A mopping robot's flat water tank is filled through a hole in its lid and then slid under the robot. The hole needs a closure that wet fingers can open.

Datum: the centre of the hole, on the face that the closure sits on.

- Hole: 12 mm diameter through 2 mm of plastic.
- Around it is a recess 17 mm across and 2 mm deep. A trough 10 mm wide runs from it to 22 mm on one side.
- Nothing may stand above the recess: the chassis passes 0.2 mm over the lid.
- The tank's floor is 12.3 mm below the datum.
- A pump draws the water out, so air must get in.
- Turned flat upside down, the tank puts 12 mm of water on it, which should stay in.
- Opened daily, in tap water; 100,000 a year.

Silicone seals without a separate ring and stays soft in water. The plug is moulded from liquid silicone, and its barb strips out of the mould by stretching.

The neck is 12.3 mm across in the 12 mm hole, so it is squeezed all round. Below the plastic a 13 mm barb holds it in, and a taper leads it through. The flange is 16.4 mm across and 1.8 thick, which leaves it 0.2 mm below the lid's top. A tab 8 mm wide runs 15 mm out into the trough, which leaves 7 mm for a fingertip beyond its end. A tab that lay flat on the trough's floor to its end would leave no gap for a fingernail to get under it. So the underside of the tab's last 4 mm is raised by 0.8 mm, which leaves its end 1 mm thick.

A 1.3 mm hole through the flange lets air in. Surface tension across it holds 4 x 0.072 / 0.0013 = 220 Pa, or 22 mm of water, more than the 12 mm asked. A tank stood on its edge can drip.

The part in build123d (millimetres):

```python
"""Tank plug. z = 0 is its seat; it is pulled by the tab, and the pin hole vents the tank."""

from build123d import *

THIN = 2.0
DRAFT = 1.0
FILLER = (-70, 75, 12)


def rounded(*corners):
    """A face through corners (x, y) or (x, y, radius)."""
    with BuildSketch() as sketch:
        Polygon(*[c[:2] for c in corners], align=None)
        for x, y, radius in (c for c in corners if len(c) > 2 and c[2]):
            fillet(sketch.vertices().sort_by_distance((x, y, 0))[0], radius)
    return sketch.sketch


def rect(x0, x1, y0, y1, radius=0):
    return rounded((x0, y0, radius), (x1, y0, radius), (x1, y1, radius), (x0, y1, radius))


def drafted(sketch, z0, z1, angle=DRAFT):
    """The sketch, true at z0, drawn out to z1; a positive angle narrows it on the way."""
    solid = Solid.extrude(Pos(0, 0, z0) * sketch.face(), (0, 0, z1 - z0))
    walls = [f for f in solid.faces() if abs(f.normal_at().Z) < 1e-6]
    return solid.draft(walls, Plane((0, 0, z0), z_dir=(0, 0, z1 - z0)), angle) if angle else solid


def turned(*corners, start=90, arc=360):
    """A profile of corners (radius, z) or (radius, z, fillet), revolved about z."""
    return Solid.revolve(Rot(0, 0, start) * Plane.XZ.location * rounded(*corners).face(), arc, Axis.Z)


def pad(sketch, z0, z1, angle=DRAFT):
    add(drafted(sketch, z0, z1, angle))


r = FILLER[2] / 2
with BuildPart() as plug:
    add(turned((0.65, 1.8), (r + 2.2, 1.8), (r + 2.2, 0), (r + 0.15, 0), (r + 0.15, -THIN), (r + 0.5, -THIN - 0.4), (r - 0.6, -4.5), (r - 2, -4.5), (r - 1.8, 0), (0.65, 0)))
    pad(rect(r - 1, r + 9, -4, 4, 2), 0, 1.8, 0)
    # Room for a fingernail under the tab's end
    add(drafted(rect(r + 5, r + 10, -5, 5), -1, 0.8, 0), mode=Mode.SUBTRACT)

result = plug.part
```
